The plate closes the front of a pocket where one square weld nut, 14 mm across, waits on the feed axis. A spindle comes through the nut from behind and pushes it out. The nut knocks the plate open, and a light spring, about 1 N at the nut, shuts it again.

Relative to the feed axis:

- Shut, the plate rests on two rails, 15 mm apart and 31 mm over their outsides.
- The edge of a fixed cover is 7.5 mm above. The gap to it should be small and adjustable.
- The carrier behind has M4 threads 21 and 31 mm below, and pivots 58 mm below.

The spindle's shank is 9.95 mm in diameter. It stays out after the nut has passed, and the plate must then close without rubbing on it. Expect up to 60 nuts a minute, each scraping across the plate.

The plate has to shut while the spindle is still out, so its top is notched. The notch is 11 mm wide with its round end centred on the feed axis, and clears the shank by 0.5 mm a side. That still leaves 1.5 mm of plate in front of each side of the nut, and the full width below it, so the nut cannot fall out.

Steel corners scrape it at every stroke, so it is C45, hardened. A sheet of 2 mm is enough for a 1 N spring and keeps the gate light. Laser cutting gives the outline, 31 mm wide to rest on both rails.

The top edge stands 7.2 mm above the axis, 0.3 mm under the cover. The two M4 holes are slots with 1.5 mm of travel, so the fitter can set that gap. The lower end is bent forward through 120° before hardening. Black oxide finishes it.

The part in build123d (millimetres):

```python
"""Gate plate. The origin is on the pivot, 58 below the feed axis: x points forward, y up to the feed axis, z along the pivot."""

from math import radians, tan
from build123d import *

CLEARANCE = {3: 3.4, 4: 4.5, 5: 5.5, 6: 6.6, 8: 9, 12: 13}
SHEET = 2
CYLINDER_FLANGE_T, BLOCK_T, TUBE_FLANGE_T = 4, 15, 6
TUBE_FLANGE_AT = CYLINDER_FLANGE_T + BLOCK_T
TUBE_EXPOSED = 262
HEAD_AT = TUBE_FLANGE_AT + TUBE_FLANGE_T + TUBE_EXPOSED
HEAD_T = 18
HEAD_SCREW = 4
PASSAGE_W, PASSAGE_H = 15, 8.5
CHUTE_RAIL_T = 8
CHUTE_W = PASSAGE_W + 2 * CHUTE_RAIL_T
FLOOR_AT = HEAD_AT + HEAD_T + SHEET
HINGE_AHEAD = 19
HINGE_BELOW = 58
GATE_TOP, GATE_HEEL, GATE_TAIL_ANGLE, GATE_TAIL_R, GATE_TAIL_L = 7.2, -60, 120, 3, 6
GATE_NOTCH_W = 11  # clears the shank: the gate shuts behind the nut and never rides on the spindle
GATE_SCREWS_AT, GATE_SETTING = (-21, -31), 1.5
GATE_AT = FLOOR_AT + PASSAGE_H


def bent_section(corners, thickness, radius):
    """The section of a bent sheet, from the corners of its middle line."""
    with BuildSketch(mode=Mode.PRIVATE) as section:
        with BuildLine():
            FilletPolyline(*corners, radius=radius + thickness / 2)
        trace(line_width=thickness)
    return section.sketch.clean()


GATE_FACE = GATE_AT - HEAD_AT - HINGE_AHEAD  # the gate plate's inner face

middle, top, heel = GATE_FACE + SHEET / 2, HINGE_BELOW + GATE_TOP, HINGE_BELOW + GATE_HEEL
to_corner = (GATE_TAIL_R + SHEET / 2) * tan(radians(GATE_TAIL_ANGLE / 2))
corner = Vector(middle, heel - to_corner)
tail = corner + Vector(0, -to_corner - GATE_TAIL_L).rotate(Axis.Z, GATE_TAIL_ANGLE)
with BuildPart() as plate:
    with BuildSketch():
        add(bent_section([(middle, top), corner, tail], SHEET, GATE_TAIL_R))
    extrude(amount=CHUTE_W / 2, both=True)
    with BuildSketch(Plane.YZ.offset(GATE_FACE)):
        with Locations((top, 0)):  # the spindle passes through this notch
            SlotCenterToCenter(2 * GATE_TOP, GATE_NOTCH_W)
        with Locations(*[(HINGE_BELOW + at, 0) for at in GATE_SCREWS_AT]):  # slots, to set the gap to the chute's cover
            SlotCenterToCenter(GATE_SETTING, CLEARANCE[HEAD_SCREW])
    extrude(amount=SHEET, mode=Mode.SUBTRACT)

result = plate.part
```
